A small gearmotor sits on the outside of a hopper wall and needs covering against wet feed, dust and knocks. Measure out from the wall and up from the deck below.

The motor reaches 85 mm out and from 151 to 373 mm up, and is 120 mm wide. Above it a level sensor stands 34 mm out at 416 mm, with its cable bending down 60 mm out. The motor's own cable drops 135 mm out and goes through the deck.

The wall has two M6 press nuts at 500 mm, 220 apart. Seen from outside, the motor's middle lies 36 mm and the sensor 18 mm left of the point midway between them, and the motor's cable goes down below the left one. Flat end plates will be welded to your part to close its sides; each has a 115 x 2.5 mm vent slot 296 mm up, and stops 1 mm short of the wall. Feed must not pile up on it, warm air and drips must get out, and it should come off with one small hand tool. 40 a year.

One folded sheet makes back flange, roof and front. It is 2 mm 304, laser-cut and bent twice on a press brake, 300 mm wide; at 40 a year nothing needs its own tool.

The flange lies flat on the wall, up to 514 mm, with two 6.6 mm holes for the screws. From 478 mm the roof falls to 384 at about 31°, so water runs off and feed has no level ledge. It still passes over the sensor and its cable.

The front stands 160 mm out. That leaves about 20 mm outside the motor's cable. It ends 68 mm above the deck and the bottom stays open, so the cable passes, drips fall out and cool air comes in. Warm air leaves through the end plates' slots and their gaps at the wall. Two screws free the whole guard.

CAD program (CadQuery, mm):

```python
"""Motor guard. The wall's face is x = -385, out is -x, and the deck is z = 544."""

from math import atan2, tan
import cadquery as cq

HOPPER_W = 770
COVER_T = 2
GUARD_X, GUARD_LOW, GUARD_KNEE, GUARD_TOP, GUARD_FROM, GUARD_TO = -545, 612, 928, 1022, -1120, -820
GUARD_SCREWS = [(-1080, GUARD_TOP + 22), (-860, GUARD_TOP + 22)]
CLEAR = {3: 3.4, 4: 4.5, 5: 5.5, 6: 6.6, 8: 9, 10: 11, 12: 13.5, 16: 17.5, 20: 21}

wall = -HOPPER_W / 2
bend_r = 1.25 * COVER_T  # inside radius
turn = atan2(wall - COVER_T - GUARD_X, GUARD_TOP - GUARD_KNEE)
miter = COVER_T / 2 * tan(turn / 2)

# Corners of the two skins at the bends, as (x, z)
wall_top = (wall, GUARD_TOP - miter)
wall_knee = (GUARD_X + COVER_T, GUARD_KNEE - miter)
out_top = (wall - COVER_T, GUARD_TOP + miter)
out_knee = (GUARD_X, GUARD_KNEE + miter)


def bend_edge(corner):
    """Selects the long edge at a corner of the section."""
    return cq.selectors.NearestToPointSelector((corner[0], (GUARD_FROM + GUARD_TO) / 2, corner[1]))


guard = (
    cq.Workplane("XZ", origin=(0, GUARD_TO, 0))
    .polyline([
        (wall, GUARD_TOP + 36),
        wall_top,
        wall_knee,
        (GUARD_X + COVER_T, GUARD_LOW),
        (GUARD_X, GUARD_LOW),
        out_knee,
        out_top,
        (wall - COVER_T, GUARD_TOP + 36),
    ])
    .close()
    .extrude(GUARD_TO - GUARD_FROM)
)

for corner, radius in [
    (wall_top, bend_r + COVER_T),
    (out_top, bend_r),
    (wall_knee, bend_r),
    (out_knee, bend_r + COVER_T),
]:
    guard = guard.edges("|Y").edges(bend_edge(corner)).fillet(radius)

screw_holes = (
    cq.Workplane("YZ", origin=(wall, 0, 0))
    .pushPoints(GUARD_SCREWS)
    .circle(CLEAR[6] / 2)
    .extrude(5, both=True)
)

result = guard.cut(screw_holes)
```
